In a carrier tape sealer, this rail supports the tape's front edge and slides across a steel deck to suit the tape's width. Datum: x from the base's left end, v outward from the tape's edge, z up from the deck.

- Support the tape at z 20.5 from x -4 to 790, reaching 2.8 mm under it. Two separate 1 mm strips on top guide its edge: the seal guide from x -33 to 150, and the edge guide from x 154 to 775.
- Hold a hardened anvil, 106 x 5 mm, centred at x 98, its top at z 20.5. A blade presses on it with 40 N, over a deck window 70 mm long.
- Carry the sealing head's pivot at x 29, z 15, and its cylinder's bracket at x -44; the cylinder pulls up to 108 N.
- Carry a nip lever, pivot x -21, z 7, within 11.6 mm of the inner face. A feed roller turns above x -43, its underside at z 20.9.
- Pass over two guide rails, 12 x 8 mm, at x 302 and 630. Their saddles bolt on at v 28.
- Clamp through deck slots at x 219 and 713.
- Take the M4 screws of the front loading plate, at x 323 and 609, v 18, and of the tape cover, at x 171: one from above at v 14, one from the front at z 9.
- 150 a year.

Nearly everything on the front side of the track hangs on this rail, so I make it one bar: 6061-T6, 834 x 30.8 x 20.5 mm, milled, and hard anodised because tape slides along it.

The top has no wall of its own, since the two guide strips are separate parts. A seat 5 mm deep brings the anvil flush. It leaves 15.5 mm of bar across the deck's window, where 40 N x 70 / 4 = 700 N mm on 1,233 mm³ gives only 0.6 MPa.

At the left end a recess 11.6 mm deep and 40 mm long takes the nip lever. Under the feed roller the top drops by 1.5 mm, which gives the roller 1.9 mm of room.

Notches of 14 x 8.5 mm clear the guide rails by 1 mm at each side and 0.5 mm above. Two grooves underneath, 9.5 mm wide and 2 mm deep, seat the keys that run in the deck's slots, and 6.6 mm holes pass the clamping screws.

The model, in build123d:

```python
"""Front rail. x runs from the base's left end, z up from the deck, and y inward from the tape's edge, so y = -v."""

from build123d import *

RIGHT = (1, 0, 0)
AFT = (0, 1, 0)
DOWN = (0, 0, -1)
UP = (0, 0, 1)
FRONT, REAR = SIDES = (-1, 1)  # the track's two sides, as the sign of y
CUT = Mode.SUBTRACT
PITCH = {2.5: 0.45, 3: 0.5, 4: 0.7, 5: 0.8, 6: 1, 8: 1.25, 10: 1.5}
TAP_DRILL = {2.5: 2.05, 3: 2.5, 4: 3.3, 5: 4.2, 6: 5, 8: 6.8, 10: 8.5}
CLEAR = {2.5: 2.9, 3: 3.4, 4: 4.5, 5: 5.5, 6: 6.6}
BASE_H = 70
BASE_Z = 75
DECK_Z = BASE_Z + BASE_H
SLOT_X = (219, 713)
TONGUE_W = 9.4
RAIL_X, RAIL_V, RAIL_H, LEDGE_H, TRACK_PLAY = (-44, 790), 28, 21.5, 20.5, 0.2
LEDGE = 2.8
ROLLER_RELIEF_X, ROLLER_RELIEF_H = -28, 19
KEY_SUNK = 2
KEY_SCREW_V = 9
KNOB_V = 19
ANVIL_X = 98
ANVIL_L = 106
ANVIL_T = 5
ANVIL_PITCH, ANVIL_SCREW_V = 94, 20  # the screws lie beyond the blade's ends
SEAL_GUIDE_SCREW_X = -5
TABLE_X = 466
TABLE_PITCH = 286
TABLE_SCREW_V = 18
COVER_X = 171
COVER_SCREW_V = 14
COVER_SCREW_H = 9
SLIDE_X = (302, 630)
SADDLE_SCREW_PITCH, SADDLE_SCREW_H, SLIDE_NOTCH = 60, 9, (14, 8.5)
PIVOT_X = 29
PIVOT_Z = 160
BRACKET_SCREW_V = 20
BRACKET_SCREW_H = (5, 14)
NIP_PIVOT = (-21, 152)
NIP_RECESS = 11.6
NIP_RECESS_X = -4


def span(x, y, z, mode=Mode.ADD, r=0, axis=Axis.Z):
    """A block between pairs of coordinates; its edges along axis are rounded by r."""
    low, high = zip(*map(sorted, (x, y, z)))
    block = Solid.make_box(*(b - a for a, b in zip(low, high)), Plane(low))
    add(block.fillet(r, block.edges().filter_by(axis)) if r else block, mode=mode)


def about(middle, size):
    return middle - size / 2, middle + size / 2


def peg(places, way, d, length, mode=Mode.ADD):
    with Locations(*[Plane(p, z_dir=way).location for p in places]):
        Cylinder(d / 2, length, align=(Align.CENTER, Align.CENTER, Align.MIN), mode=mode)


def drill(places, way, d, depth):
    peg(places, way, d, depth, CUT)


def cone(places, way, d, depth, start=0):
    with Locations(*[Plane(p, z_dir=way).offset(start).location for p in places]):
        Cone(d / 2, 0, depth, align=(Align.CENTER, Align.CENTER, Align.MIN), mode=CUT)


def tap(places, way, m, depth):
    """Blind threads; the core hole runs on 2.5 pitches and ends in the drill's point."""
    core, deep = TAP_DRILL[m], depth + 2.5 * PITCH[m]
    drill(places, way, m, depth)
    drill(places, way, core, deep)
    cone(places, way, core, 0.3 * core, deep)


def rail(s):
    inner, outer = -s * LEDGE, s * RAIL_V
    with BuildPart() as bar:
        span(RAIL_X, (inner, outer), (0, RAIL_H))
        span(RAIL_X, (inner, s * TRACK_PLAY), (LEDGE_H, RAIL_H), CUT)  # tape track, EIA-481
        span((RAIL_X[0], ROLLER_RELIEF_X), (inner, outer), (ROLLER_RELIEF_H, RAIL_H), CUT)
        span((RAIL_X[0] - 10, NIP_RECESS_X), (inner - s * 10, inner + s * NIP_RECESS), (0, RAIL_H), CUT, 5.5)
        span(about(ANVIL_X, ANVIL_L + 0.2), (inner, outer), (LEDGE_H - ANVIL_T, RAIL_H), CUT)
        tap([(x, s * ANVIL_SCREW_V, LEDGE_H - ANVIL_T) for x in about(ANVIL_X, ANVIL_PITCH)], DOWN, 4, 9)
        tap([(x, s * TABLE_SCREW_V, RAIL_H) for x in about(TABLE_X, TABLE_PITCH)], DOWN, 4, 11)
        tap([(PIVOT_X, outer, PIVOT_Z - DECK_Z)], (0, -s, 0), 6, 12)
        tap([(RAIL_X[0], s * BRACKET_SCREW_V, h) for h in BRACKET_SCREW_H], RIGHT, 4, 12)
        drill([(NIP_PIVOT[0], outer, NIP_PIVOT[1] - DECK_Z)], (0, -s, 0), 4, RAIL_V)
    return bar.part


with BuildPart() as bar:
    add(rail(FRONT))
    span(RAIL_X, (-RAIL_V, LEDGE), (LEDGE_H, RAIL_H), CUT)  # the edge guide and the seal guide lie here
    tap([(SEAL_GUIDE_SCREW_X, -ANVIL_SCREW_V, LEDGE_H)], DOWN, 4, 9)
    for x in SLOT_X:
        span(about(x, TONGUE_W + 0.1), (-RAIL_V, LEDGE), (0, KEY_SUNK), CUT)
    for x in SLIDE_X:
        span(about(x, SLIDE_NOTCH[0]), (-RAIL_V, LEDGE), (0, SLIDE_NOTCH[1]), CUT)
        tap([(at, -RAIL_V, SADDLE_SCREW_H) for at in about(x, SADDLE_SCREW_PITCH)], AFT, 4, 10)
    drill([(x, -KNOB_V, 0) for x in SLOT_X], UP, CLEAR[6], RAIL_H)
    tap([(x, -KEY_SCREW_V, KEY_SUNK) for x in SLOT_X], UP, 3, 8)
    tap([(COVER_X, -COVER_SCREW_V, RAIL_H)], DOWN, 4, 8)
    tap([(COVER_X, -RAIL_V, COVER_SCREW_H)], AFT, 4, 8)

result = bar.part
```
